Design the right thigh of a small walking robot, from the fork at the hip down to the knee. Datum: the hip centre; x outward, y forward, z up, in mm.

Above, the fork's underside is at z -51. From it hang a bar (y 6 to 12.5) and a lip (y -17 to -12.5), 30.5 wide and 5.4 long, with M2 holes at x 0 and ±10.3, z -53.7.

Below, the knee servo turns about a line along x at z -143, centred at x -11. Its 22 mm discs have outer faces at x -32 and 10, eight M2 threads on a 16 circle, and 8 mm hubs up to 4 proud. Its flanges are 35.6 deep, and it must fold back 110°.

Two three-wire leads come down inside with slack for the joints; one leaves at the inner rear, before the knee. The wires are 1.4 thick. Stall torque is 2.5 N·m. One a year.

A closed box resists bending and twist and has room for the leads' slack, so the thigh is a slanted box, 48 × 34 mm, printed in resin. Side walls are 4 mm, front and back 3 mm. Two windows in each face save mass, drain the print and let fingers reach the leads. Beside a front window two strips of 9.2 × 3 mm remain; stall torque puts 2500 / 31 = 81 N on them, or 1.5 MPa. An open bulkhead ring stiffens the box between the windows.

The knee axis is 5 mm behind the middle. Folded to 110°, the servo's flange then clears the bevelled rear edge by about 0.4 mm; with the axis on the middle it would hit. A notch 2.5 mm high in that edge keeps the lead from being pinched.

The knee arms have sunk seats with hooded channels, open below for the servo to slide in. On top, a bar with two nut slots and a plain lip complete the fork's lap.

The part in FreeCAD (millimetres):

```python
"""Right thigh. A slanted box with two windows in each face; tongue above, knee fork below. Around the hip's centre."""

import math
import FreeCAD as App
import Part
from FreeCAD import Vector

THIGH = 143
KNEE_IN = 11
KNEE_BACK = 5  # the knee axis lies behind the thigh's middle, so that it folds to 110 degrees
HORN_FACE = 21
HORN_PCD = 16
M2_HOLE = 2.2
NUTS = {2: (4, 1.6), 2.5: (5, 2), 3: (5.5, 2.4)}  # ISO 4032
PLAY = 0.2
NUT_PLAY = 0.1
LEAD_IN = 0.5
ARM_IN, ARM_OUT, SEAT_D, CHANNEL = 20, 24, 23, 8.6
HOOD_D, HOOD_TOP, HOOD_ROOF = 11.5, 29.5, 2
HALF_RING = range(180, 361, 45)
FORK_TIP = 5
FORK_NECK = 12
FORK_FOOT = 51
DEPTH, WALL = 17, 3  # half the depth of fork and thigh
TONGUE_W, TONGUE_H, TONGUE_PITCH = 30.5, 5.4, 10.3
TONGUE_IN, TONGUE_NUT, TONGUE_LAP, CABLE_WAY = 6, 9, 12.5, (26, 11)
THIGH_TOP = FORK_FOOT + TONGUE_H
THIGH_KINK, THIGH_EDGE, EDGE_BEVEL = 119.5, 120.4, 1.2
WINDOWS, WINDOW_W, WINDOW_H, WINDOW_R = (72, 104.5), 29.5, 16.4, 2
SIDE_WINDOW, BULKHEAD_Z, BULKHEAD_T = 18, 88, 2
LEAD_NOTCH = (14, 2.5)  # reach from the inner arm's face, height; the notch itself is 13 wide
X, Y, Z = Vector(1, 0, 0), Vector(0, 1, 0), Vector(0, 0, 1)
BOTH = (-1, 1)


def facing(origin, out, tail):
    """A place whose z points out and whose -y points along tail."""
    up = tail * -1
    return App.Placement(Vector(*origin), App.Rotation(up.cross(out), up, out, "ZXY"))


def about(middle, width):
    return middle - width / 2, middle + width / 2


def block(x, y, z):
    """A box between two values on each axis."""
    return Part.makeBox(*(abs(b - a) for a, b in (x, y, z)), Vector(min(x), min(y), min(z)))


def round_bar(d, z0, z1, at=(0, 0)):
    return Part.makeCylinder(d / 2, z1 - z0, Vector(at[0], at[1], z0))


def mirrored(points):
    """The right half of an outline, closed by its mirror image."""
    return [*points, *[(-x, y) for x, y in reversed(points)]]


def prism(points, axis, a, b, r=0):
    """Extrudes an outline from a to b along an axis, with its corners rounded; it lies in (y, z), (x, z) or (x, y)."""
    if axis == "x":
        way, corners = X, [Vector(a, u, v) for u, v in points]
    elif axis == "y":
        way, corners = Y, [Vector(u, a, v) for u, v in points]
    else:
        way, corners = Z, [Vector(u, v, a) for u, v in points]
    solid = Part.Face(Part.makePolygon([*corners, corners[0]])).extrude(way * (b - a))
    if r:
        edges = [e for e in solid.Edges if abs(e.tangentAt(e.FirstParameter).dot(way)) > 0.999]
        solid = solid.makeFillet(r, edges)
    return solid


def ring(angles):
    """Places on the horn's bolt circle."""
    return [(HORN_PCD / 2 * math.cos(math.radians(a)), HORN_PCD / 2 * math.sin(math.radians(a))) for a in angles]


def horn_seat(part, place, tip):
    """Seat for a horn or idler that slides in from the arm's tip: a shoulder, five holes, and a channel for its nave under a hood."""
    hood = round_bar(HOOD_D, ARM_OUT, HOOD_TOP)
    hood = hood.fuse(block((-HOOD_D / 2, HOOD_D / 2), (0, tip), (ARM_OUT, HOOD_TOP)))
    hood = hood.cut(block((-HOOD_D, HOOD_D), (tip, HOOD_D), (ARM_OUT, HOOD_TOP)))
    part = part.fuse(hood.transformed(place.toMatrix())).removeSplitter()
    half, start = SEAT_D, -SEAT_D / 4
    cuts = [
        round_bar(SEAT_D, ARM_IN, HORN_FACE),
        block((-half, half), (start, tip), (ARM_IN, HORN_FACE)),
        round_bar(CHANNEL, ARM_IN, HOOD_TOP - HOOD_ROOF),
        block((-CHANNEL / 2, CHANNEL / 2), (0, tip), (ARM_IN, HOOD_TOP - HOOD_ROOF)),
        *[round_bar(M2_HOLE, ARM_IN, ARM_OUT, at) for at in ring(HALF_RING)],
    ]
    lead_in = [(tip - LEAD_IN, HORN_FACE), (tip, HORN_FACE), (tip, HORN_FACE + LEAD_IN)]
    cuts.append(prism(lead_in, "x", -half, half))
    for cut in cuts:
        part = part.cut(cut.transformed(place.toMatrix()))
    return part.removeSplitter()


def tongue(part, z, way):
    """Half of a lap joint, standing up (1) or down (-1) from a face at z: a bar with two nut slots, and a lip for the other half's bar.
    Both laps face the same way, so the halves meet with free room and close sideways, and the screws bend nothing."""
    flats, thick = NUTS[2]
    across, top = about(0, TONGUE_W), z + way * TONGUE_H
    part = part.fuse(block(across, (-way * TONGUE_LAP, -way * TONGUE_IN), (z, top)))
    part = part.fuse(block(across, (way * TONGUE_LAP, way * DEPTH), (z, top - way * PLAY / 2)))
    part = part.removeSplitter()
    for x in BOTH:
        part = part.cut(block(about(x * TONGUE_PITCH, flats + NUT_PLAY), (-way * TONGUE_NUT, -way * (TONGUE_NUT - thick - PLAY)), (z, top)))
    for k in (-1, 0, 1):
        part = part.cut(Part.makeCylinder(M2_HOLE / 2, 2 * DEPTH, Vector(k * TONGUE_PITCH, -DEPTH, (z + top) / 2), Y))
    return part


def cable_way(z0, z1):
    w, d = CABLE_WAY
    return prism(mirrored([(w / 2, -d / 2), (w / 2, d / 2)]), "z", z0, z1, WALL)


def knee_seat(side, x):
    return facing((-side * KNEE_IN, -KNEE_BACK, -THIGH), X * x, Z)


def thigh_x(depth):
    """The right thigh's centre line, so far below the hip."""
    return -KNEE_IN * min((depth - THIGH_TOP) / (THIGH_KINK - THIGH_TOP), 1)


def slanted(half, *depths):
    """An outline that follows the thigh's centre line."""
    return [*[(thigh_x(d) + half, -d) for d in depths], *[(thigh_x(d) - half, -d) for d in reversed(depths)]]


tip, inner = THIGH + FORK_TIP, DEPTH - WALL
thigh = prism(slanted(ARM_OUT, THIGH_TOP, THIGH_KINK, tip), "y", -DEPTH, DEPTH)
thigh = thigh.cut(prism(slanted(ARM_IN, THIGH_TOP + WALL, BULKHEAD_Z - BULKHEAD_T / 2), "y", -inner, inner))
thigh = thigh.cut(prism(slanted(ARM_IN, BULKHEAD_Z + BULKHEAD_T / 2, THIGH_KINK, tip), "y", -inner, inner))
thigh = thigh.cut(prism(slanted(ARM_IN - 2, BULKHEAD_Z - BULKHEAD_T, BULKHEAD_Z + BULKHEAD_T), "y", 2 - inner, inner - 2))
thigh = thigh.cut(cable_way(-THIGH_TOP - WALL, -THIGH_TOP))
for depth in WINDOWS:
    top, foot = depth - WINDOW_H / 2, depth + WINDOW_H / 2
    thigh = thigh.cut(prism(slanted(WINDOW_W / 2, top, foot), "y", -DEPTH, DEPTH, WINDOW_R))
    side_window = mirrored([(SIDE_WINDOW / 2, -foot), (SIDE_WINDOW / 2, -top)])
    thigh = thigh.cut(prism(side_window, "x", -KNEE_IN - ARM_OUT, ARM_OUT, WINDOW_R))
# The gap of the knee fork; its rear edge is bevelled for the folded servo
gap = [(-DEPTH, EDGE_BEVEL - THIGH_EDGE), (-inner, -THIGH_EDGE), (DEPTH, -THIGH_EDGE), (DEPTH, -tip), (-DEPTH, -tip)]
thigh = thigh.cut(prism(gap, "x", -KNEE_IN - ARM_IN, -KNEE_IN + ARM_IN))
# Where the knee's lead passes, that edge is notched: folded to 110 degrees, it stays 2.7 mm clear of the servo's flange, almost two wires
wide, high = LEAD_NOTCH
notch = [(-DEPTH, EDGE_BEVEL + high - THIGH_EDGE), (-inner, high - THIGH_EDGE), (-inner, -tip), (-DEPTH, -tip)]
thigh = thigh.cut(prism(notch, "x", 1 - KNEE_IN - ARM_IN, -KNEE_IN - ARM_IN + wide))
neck = [(DEPTH, -THIGH_EDGE), (DEPTH, -tip), (FORK_NECK - KNEE_BACK, -tip)]
thigh = thigh.cut(prism(neck, "x", -KNEE_IN - ARM_OUT, ARM_OUT))
for x in BOTH:
    thigh = horn_seat(thigh, knee_seat(1, x), FORK_TIP)
thigh = tongue(thigh, -THIGH_TOP, 1)

result = thigh.removeSplitter()
Part.show(result)
```
